Close the underside of a small folding quadcopter. Coordinates in mm: x aft, y right, z up from the ground.

- Deck above: flat at z 26.4, with 1.3 mm pilot holes at x −38, 14, 42, y ±19.9.
- Battery: x −9 to 72, y ±16.6, z 10.1 to 26.15. It slides in from the tail with up to 30 N. Above z 15.2 its latches reach y ±19.9; their barbs, 0.85 proud, end at x 63.
- Battery plug to hold up: underside z 19.8, x −19.7 to −9.2, y −6.5.
- Video board: underside z 17.5, holes at (−48.5, −8.5) and (−29.5, 8.5).
- Downward camera at (−38, 0): 5 mm barrel, 6.5 mm square holder.
- Button, 7 mm, at (−18, 12).
- Camera brackets enter the front at y ±13.7 to ±17.9, above z 12.

Folded arms leave y ±25. Battery and board need air. 100,000 a year.

So many seats in one piece, at this volume, call for an ABS moulding. It is a tub with a 1.0 mm wall and its floor at z 9, and it draws straight down.

Six screws come up from below through niches in the sides, so no head stands proud. The tail doorway is 33.5 mm wide at the sill and 40 mm higher up, where the latches pass. Its edges lean 3° so that the mould's halves shut without galling. The catches behind it stay upright and overlap the barbs by 0.7 mm.

Slanting vanes guide the battery, and ribs at its front stop it. Two more ribs with a web between them hold the plug up. The camera drops into a bored collar, and two ribs stop its square holder from turning. Two posts carry the video board. Thirty slots, 1.5 mm wide, let air through the floor.

CAD program (build123d, mm):

```python
"""Belly cover."""

import math
from functools import cache
from build123d import *

SUB, AND = Mode.SUBTRACT, Mode.INTERSECT
SIDES = (-1, 1)
WALL, THIN, RIB = 1.1, 1, 1  # THIN: the belly's wall
DRAFT, RIB_DRAFT, SHUT_DRAFT = 1.2, 0.8, 3  # SHUT_DRAFT: the edges of notches, where the mould's halves shut on each other
ROOT = 0.3
CLEAR = 2.0
WELL = 3.6
SMALL_PILOT = 1.1
SMALL_BOSS = 3.1
DECK_Z = 26.4
PLAY = 0.25
CHEEK_Y = (13.7, 18.4)
MODULE_W = 6.5
BARREL_D = 5
BARREL_L = 2.9
BELLY_X, BELLY_Y, BELLY_Z, BILGE, BILGE_R = (-54, 64.5), 22.4, 9, 4.8, 0.8
SOLE_Z = BELLY_Z + THIN
BELLY_SCREWS = [(x, side * 19.9) for x in (-38, 14, 42) for side in SIDES]
GUIDES, SILL_LEAD = (-4, 27), 0.55  # the battery's guide vanes; the chamfer on the doorway's sill
DOWN_CAMERA = (-38, 0)
VIDEO_Z = 17.5
VIDEO_SCREWS = [(-48.5, -8.5), (-29.5, 8.5)]
BUTTON = (-18, 12)
BUTTON_D = 7
PACK_X = (-9, 72)
PACK_Y = 16.6
CHARGER_Z = 18.8
XT30_X = PACK_X[0] - 0.2
XT30_Y = -6.5
XT30_H = 5.2
XT30_Z = CHARGER_Z + 1 + XT30_H / 2
XT30_WAIST = -7.8
LATCH_Y = (18.3, 19.9)
LATCH_Z = 15.2
BARB_X = (60.2, 63)


def tan(degrees):
    return math.tan(math.radians(degrees))


def polar(radius, degrees):
    return radius * math.cos(math.radians(degrees)), radius * math.sin(math.radians(degrees))


def outline(points, radius=0):
    """A flat face through the points, with round corners."""
    face = Face(Wire.make_polygon([(*p, 0) for p in points]))
    return face.fillet_2d(radius, face.vertices()) if radius else face


def oblong(xs, ys, radius=0):
    return outline([(xs[0], ys[0]), (xs[1], ys[0]), (xs[1], ys[1]), (xs[0], ys[1])], radius)


def prism(face, z0, z1, draft=DRAFT):
    """The face at height z0, drawn to z1 and narrowing that way."""
    if not draft:
        return Solid.extrude(Pos(0, 0, z0) * face, (0, 0, z1 - z0))
    solid = Solid.extrude_taper(face, face.normal_at() * abs(z1 - z0), draft)
    return Pos(0, 0, z0) * (solid if solid.center().Z * (z1 - z0) > 0 else solid.mirror(Plane.XY))


def rib(xs, ys, z0, z1, draft=RIB_DRAFT):
    """A rib that stands on z0 and has these sizes at its tip, z1."""
    grow = abs(z1 - z0) * tan(draft)
    (x0, x1), (y0, y1) = sorted(xs), sorted(ys)
    return prism(oblong((x0 - grow, x1 + grow), (y0 - grow, y1 + grow)), z0, z1, draft)


def across(middle):
    """The two faces of a rib."""
    return middle - RIB / 2, middle + RIB / 2


def post(at, d, z0, z1, draft=RIB_DRAFT):
    """A boss, or the pin that cores a hole: it stands on z0 and is d across at its tip, z1."""
    base, height = Plane((*at, z0), z_dir=(0, 0, z1 - z0)), abs(z1 - z0)
    return Solid.make_cone(d / 2 + height * tan(draft), d / 2, height, base) if draft else Solid.make_cylinder(d / 2, height, base)


def pin(at, d, z0, z1):
    return post(at, d, z0, z1, 0)


def inside_corners(builder, select=Select.ALL):
    """The edges of a part in which two faces meet in a sharp hollow."""
    sides = {edge: [] for edge in builder.edges(select)}
    for face in builder.faces():
        for edge in face.edges():
            if edge in sides:
                sides[edge].append((edge % 0.5, face.normal_at(edge @ 0.5)))
    return ShapeList(edge for edge, pair in sides.items() if len(pair) == 2 and pair[0][1].cross(pair[1][1]).dot(pair[0][0]) < -0.3)


def bar(radii, length):
    """Two circles, at the origin and on the x axis, and their tangents."""
    angle = math.degrees(math.acos((radii[0] - radii[1]) / length))
    a, b = Vector(polar(radii[0], angle)), Vector(polar(radii[1], angle)) + (length, 0)
    c, d = Vector(b.X, -b.Y), Vector(a.X, -a.Y)
    return Face(Wire([Edge.make_line(a, b), Edge.make_three_point_arc(b, (length + radii[1], 0), c), Edge.make_line(c, d), Edge.make_three_point_arc(d, (-radii[0], 0), a)]))


ALONG_X = Plane.YZ.location  # local x, y, z lie along y, z, x
ALONG_Y = Plane.XZ.location  # local x, y, z lie along x, z, -y


@cache
def belly_body(inset=0):
    """The tub under the deck; with inset, the room inside."""
    with BuildPart() as belly:
        add(prism(oblong((BELLY_X[0] + inset, BELLY_X[1] - inset), (inset - BELLY_Y, BELLY_Y - inset), 2.5 - inset), DECK_Z, BELLY_Z + inset))
        keel, turn = BELLY_Y - BILGE - 0.4 - 0.41 * inset, BELLY_Z + inset
        add(ALONG_X * prism(outline([(-keel - 20, turn + 20), (-keel + 2, turn - 2), (keel - 2, turn - 2), (keel + 20, turn + 20)]), BELLY_X[0] - 1, BELLY_X[1] + 1, 0), mode=AND)
        bow = BELLY_X[0] + BILGE + 0.41 * inset
        add(ALONG_Y * prism(outline([(bow + 2, turn - 2), (bow - 8, turn + 8), (bow - 8, turn - 2)]), -BELLY_Y, BELLY_Y, 0), mode=SUB)
    return belly.part


def belly_notches():
    """The battery's doorway, wider at the top for the latches and chamfered at the sill, and the ways in for the camera's cheeks."""
    door, sill = (BELLY_X[1] - 3, BELLY_X[1] + 1), BELLY_X[1] - (DECK_Z - SOLE_Z) * tan(DRAFT) - SILL_LEAD
    return [rib(door, (-PACK_Y - 0.15, PACK_Y + 0.15), DECK_Z + 1, SOLE_Z, SHUT_DRAFT), rib(door, (-LATCH_Y[1] - 0.1, LATCH_Y[1] + 0.1), DECK_Z + 1, LATCH_Z - 0.4, SHUT_DRAFT),
            ALONG_Y * prism(outline([(sill - 0.5, SOLE_Z + 0.4), (sill + 1, SOLE_Z - 0.8), (sill + 1, SOLE_Z + 0.4)]), -PACK_Y - 0.1, PACK_Y + 0.1, 0),
            *[rib((BELLY_X[0] - 1, BELLY_X[0] + BILGE), (side * (CHEEK_Y[0] - 0.15), side * (CHEEK_Y[1] - 0.3)), DECK_Z + 1, SOLE_Z + 1.8, SHUT_DRAFT) for side in SIDES]]


def belly_wells(grow=0):
    """Niches in the belly's sides, through which a driver reaches its screws from below."""
    half, seat = WELL / 2 + grow, DECK_Z - WALL + grow
    return [prism(Pos(x, y) * Rot(0, 0, math.copysign(90, y)) * bar((half + 0.22, half + 0.22), 6), BELLY_Z - 1, seat, RIB_DRAFT) for x, y in BELLY_SCREWS]


sole, plug_z, stop, brim = SOLE_Z - 0.5, XT30_Z - XT30_H / 2, PACK_X[0] - 0.7, DECK_Z - 1
waist, holder = XT30_X + XT30_WAIST, BELLY_Z + 0.5 + BARREL_L
with BuildPart() as inside:
    add([*belly_wells(WALL), *[post(at, SMALL_BOSS, sole, VIDEO_Z) for at in VIDEO_SCREWS]])
    add(post(DOWN_CAMERA, BARREL_D + 2.3, sole, holder))  # the downward camera's collar
    for side in SIDES:  # the battery's guide vanes, which slant toward the doorway, and its stops
        add([Location((x, side * (PACK_Y + 0.75), 0), side * 55) * rib((0, 9), across(0), sole, brim) for x in GUIDES])
        add([rib(across(stop), (side * 13.4, side * BELLY_Y), sole, brim), rib((stop - 3, stop), across(side * 15.2), sole, brim)])
    # The saddle that holds the battery plug up
    add([rib(across(x), (XT30_Y - 3, XT30_Y + 3), sole, plug_z) for x in (waist, waist + 5)])
    add(rib((waist, waist + 5), across(XT30_Y), sole, plug_z - 1))
    add(belly_body(THIN / 2), mode=AND)
with BuildPart() as cover:
    add(belly_body())
    add(belly_body(THIN), mode=SUB)
    fillet(inside_corners(cover), BILGE_R)
    add(inside.part)
    fillet(inside_corners(cover), ROOT)
    # The catches for the battery's barbs stay upright behind the doorway's leaning edges
    catches = [rib((BARB_X[1] + 0.25, BARB_X[1] + 1), (side * (LATCH_Y[1] + 0.15), side * BELLY_Y), LATCH_Z - 0.4, brim + 0.8) for side in SIDES]
    add([catch & belly_body(THIN / 2) for catch in catches])
    add([*[notch - catches for notch in belly_notches()], *belly_wells(), *[pin(at, CLEAR, BELLY_Z, DECK_Z) for at in BELLY_SCREWS]], mode=SUB)
    # The video module's pilot holes; the two ribs that clock the downward camera's square holder, and its bore
    add([pin(at, SMALL_PILOT, VIDEO_Z - 5.5, VIDEO_Z) for at in VIDEO_SCREWS], mode=SUB)
    add([Pos(*DOWN_CAMERA) * rib(across(side * (MODULE_W + RIB + 0.1) / 2), (-MODULE_W / 2, MODULE_W / 2), sole, holder + 1.6) for side in SIDES])
    add(pin(DOWN_CAMERA, BARREL_D + 0.1, BELLY_Z, holder), mode=SUB)
    # Chevron vents and the button's hole
    with BuildSketch(Plane.XY.offset(BELLY_Z)):
        for side in SIDES:
            with Locations(*[(x, side * 6.5) for x in range(2, 57, 5)]):
                SlotOverall(10, 1.5, rotation=side * 55)
            with Locations(*[(x, side * 12) for x in range(-44, -31, 4)]):
                SlotOverall(7, 1.5, rotation=side * 55)
        with Locations(BUTTON):
            Circle(BUTTON_D / 2 + PLAY / 2)
    extrude(amount=THIN, mode=SUB)

result = cover.part
```
